Please design the inner half of a drone arm's elbow. It sits on a 30 mm tube and lets the outer arm swing back sideways by 170.5°.

Datum: the face where the halves meet, on the tube's axis. x runs into our tube; z is level, away from the pivot; y is up. The outer half has:

- a knuckle 23 mm wide, on a 5 mm upright pivot at x −8, z −22, with washers standing 0.5 mm proud on both sides;
- a sprung 4 mm pin, parallel to the pivot and held at its middle by an 8 mm button along z, at x −8, z 15, which yields 4 mm toward the pivot, in a pocket 28 mm wide and 18 mm deep, from z 1 to 27;
- a flat side at z −16.5, 36 mm wide, to stop against when folded.

It must latch by itself. Peak thrust bends the joint upward with 53 N m, of which the pin's lower end passes on about 1,000 N. The motor is set upright by turning the tube a degree or so at assembly, then locked. A 7 mm harness passes through. Make 800 a year.

The latch carries flight load here, so the hooks decide the shape. Each is 8 mm wide and has 8.7 mm of metal above its throat. A pull of 1,000 N gives about 80 MPa there as a straight beam, and an estimated 140 MPa at the rounded inner corner. 6061-T6 yields at 240 MPa. Ramps of 15° let the pin ride over, and the barbs are 3 mm deep against its 4 mm of travel.

The cheeks are 24.2 mm apart, which leaves 0.2 mm in all beside the washers. Their tips flare, so that the washers aren't caught at assembly. Flats on both cheeks meet the other half at 170.5°.

For the tube I chose a slit socket, bored to 30.2 mm and drawn shut by an M3 screw through a lug at its mouth. An M3 cross bolt goes in first, and the play in its 3.4 mm holes lets the tube turn by about a degree until the motor is upright. The clamp then locks it. The piece is milled, tumbled and anodised.

The part in CadQuery (millimetres):

```python
"""Elbow fork. The inner arm's half of the elbow: fork and hooks."""

import math
import cadquery as cq

ELBOW_FOLD = 170.5
PIVOT_X = 8
PIVOT_D = 5
WASHER_T = 1
WASHER_SUNK = 0.5
FORK_PLAY = 0.2
FORK_FLARE = (0.6, 2)
ELBOW_DROP = 22
ELBOW_W = 36
ELBOW_EYE = 5
ELBOW_KNUCKLE = 23
ELBOW_UNDER = -16.5
ELBOW_SUNK, ELBOW_TALLER, ELBOW_DEEPER = 5, 2, 3  # pin and hooks lie 5 nearer to the tube's axis than their heights below say, the flange's top 5 - 2 lower, and the hooks are 3 longer
FLANGE_TOP = 30
ELBOW_FLANGE = 12
SOCKET_D, SOCKET_L, SOCKET_BORE, SHOULDER_BORE, SHOULDER_T, LEAD = 35, 50, 30.2, 26, 3, 0.5
LUG_W, LUG_L, LUG_TOP, LUG_SCREW_Z, LUG_BLEND, RIB_TOP = 10, 10, 26.5, 22, 7.2, 17.7
SLIT_W, SLIT_R, SLIT_Z = 1.5, 25, 38
SOCKET_BOLT = 8
PIN_D = 4
PIN_X = 8
PIN_Z = 20
PIN_PLAY = 0.1
WINDOW_R = 4.2
HARNESS_LEAD = 0.8
HOOK_IN = 4.5
HOOK_OUT = 12.5
HOOK_L = 14.5
ELBOW_HOOK_TOP = 31
HOOK_NOSE = 2.2
BARB, BARB_LAND, RAMP, THROAT_R = 3, 0.5, 15, 2.3
ELBOW_LOWER = ELBOW_SUNK - ELBOW_TALLER
CLEAR = {3: 3.4, 4: 4.5, 5: 5.5}


def polar(r, angle):
    return r * math.cos(math.radians(angle)), r * math.sin(math.radians(angle))


def turned(point, angle):
    (x, y), (c, s) = point, polar(1, angle)
    return x * c - y * s, x * s + y * c


def shifted(point, by):
    return point[0] + by[0], point[1] + by[1]


def block(xs, ys, zs):
    return cq.Workplane(origin=(xs[0], ys[0], zs[0])).box(
        xs[1] - xs[0], ys[1] - ys[0], zs[1] - zs[0], centered=False
    )


def eye_profile(centre, r, before, points, after):
    """A side view that runs round an eye, from the angle "after" anticlockwise to "before", and on through points."""
    start, middle, end = (shifted(centre, polar(r, a)) for a in (after, (after + before) / 2, before))
    side = cq.Workplane("XZ").moveTo(*start).threePointArc(middle, end)
    for point in points:
        side = side.lineTo(*point)
    return side.close()


def hooks(length, top, sunk=0):
    """Two hooks. Their flat ramps meet the pin at 30 degrees as the hinge swings shut, and push it down dry,
    up to a friction of 0.58; their square backs cannot push it down again."""
    tip, back = PIN_Z + PIN_D / 2 - BARB, PIN_X + PIN_D / 2 + PIN_PLAY
    foot = back + BARB_LAND
    nose = tip + (length - foot) * math.tan(math.radians(RAMP))
    hook = (
        cq.Workplane("XZ", origin=(0, HOOK_IN, -sunk))
        .moveTo(0, PIN_Z)
        .lineTo(0, top)
        .lineTo(-PIN_X, top)
        .lineTo(-length, top - HOOK_NOSE)
        .lineTo(-length, nose)
        .lineTo(-foot, tip)
        .lineTo(-back, tip)
        .lineTo(-back, PIN_Z)
        .tangentArcPoint((THROAT_R, THROAT_R))
        .lineTo(-THROAT_R, PIN_Z + THROAT_R)
        .tangentArcPoint((THROAT_R, -THROAT_R))
        .close()
        .extrude(-(HOOK_OUT - HOOK_IN))
    )
    return hook.union(hook.translate((0, -HOOK_IN - HOOK_OUT, 0)))


def fork_gap(knuckle):
    """From the middle to a cheek."""
    return knuckle / 2 + WASHER_T - WASHER_SUNK + FORK_PLAY / 2


def fork_flare(gap, tip):
    """The lead-in between a fork's cheeks, whose tips lie at the height tip."""
    wider, long = FORK_FLARE
    half = [(gap, tip + long), (gap + wider, tip), (gap + wider, tip - long)]
    points = [*half, *((-u, v) for u, v in reversed(half))]
    return cq.Workplane("YZ").polyline(points).close().extrude(2 * PIVOT_X, both=True)


def clamp_socket(length):
    """A slit socket from x = 0, before boring: a rib, and a lug for the clamp screw at its mouth."""
    screw_x = length - LUG_L / 2
    screw = cq.Workplane("XZ", origin=(screw_x, 0, LUG_SCREW_Z))
    head = cq.Workplane("XZ", origin=(screw_x, LUG_W / 2, LUG_SCREW_Z))
    slit = (
        cq.Workplane("XZ")
        .center(SLIT_R + 2 + length / 2, SLIT_Z)
        .slot2D(length + 2 * SLIT_R, 2 * SLIT_R)
        .extrude(SLIT_W / 2, both=True)
    )
    return (
        cq.Workplane("YZ")
        .circle(SOCKET_D / 2)
        .extrude(length)
        .union(block((0, length), (-LUG_W / 2, LUG_W / 2), (0, LUG_TOP)))
        .edges("|X")
        .filter(lambda e: 10 < e.Center().z < LUG_TOP - 1)
        .fillet(LUG_BLEND)
        .cut(block((0, length - LUG_L), (-SOCKET_D, SOCKET_D), (RIB_TOP, LUG_TOP)))
        .cut(slit)
        .cut(screw.circle(CLEAR[3] / 2).extrude(-LUG_W))
        .cut(screw.circle(3 / 2).extrude(LUG_W))
        .cut(head.circle(6 / 2).extrude(-LUG_W))
    )


def tube_seat(mouth, shoulder):
    """The bore for an arm tube, with a lead-in and a shoulder."""
    bore, harness = SOCKET_BORE / 2, SHOULDER_BORE / 2
    return (
        cq.Workplane("XY")
        .polyline([
            (0, 0),
            (0, harness + HARNESS_LEAD),
            (HARNESS_LEAD, harness),
            (shoulder, harness),
            (shoulder, bore),
            (mouth - LEAD, bore),
            (mouth, bore + LEAD),
            (mouth, 0),
        ])
        .close()
        .revolve(360, (0, 0, 0), (1, 0, 0))
    )


eye, half, under, gap = (-PIVOT_X, -ELBOW_DROP), ELBOW_W / 2, ELBOW_UNDER, fork_gap(ELBOW_KNUCKLE)
stop = [shifted(eye, turned((x, ELBOW_DROP + under), ELBOW_FOLD)) for x in (-4, -7.5)]  # lies flat on the other half when folded
cheek = [*stop, (ELBOW_FLANGE, under - 2), (ELBOW_FLANGE, under), (0, under), (0, ELBOW_EYE - ELBOW_DROP)]
tip = min(z for _, z in stop)

window = (
    cq.Workplane("YZ", origin=(0, 0, under - 15))
    .rect(2 * gap, 30)
    .extrude(ELBOW_FLANGE)
    .edges("|X")
    .fillet(WINDOW_R)
)
pivot = cq.Workplane("XZ").center(*eye).circle(PIVOT_D / 2).extrude(half, both=True)
bolt = (
    cq.Workplane("XY")
    .center(ELBOW_FLANGE + SOCKET_BOLT, 0)
    .circle(CLEAR[3] / 2)
    .extrude(half, both=True)
)

result = (
    eye_profile(eye, ELBOW_EYE, 250, cheek, 90)
    .extrude(half, both=True)
    .union(block((0, ELBOW_FLANGE), (-half, half), (under, FLANGE_TOP - ELBOW_LOWER)))
    .cut(window)
    .cut(block((-2 * PIVOT_X, 0), (-gap, gap), (-2 * ELBOW_DROP, 0)))
    .cut(fork_flare(gap, tip))
    .union(clamp_socket(SOCKET_L).translate((ELBOW_FLANGE, 0, 0)))
    .union(hooks(HOOK_L + ELBOW_DEEPER, ELBOW_HOOK_TOP, ELBOW_SUNK))
    .cut(tube_seat(ELBOW_FLANGE + SOCKET_L, SHOULDER_T))
    .cut(pivot)
    .cut(bolt)
)
```
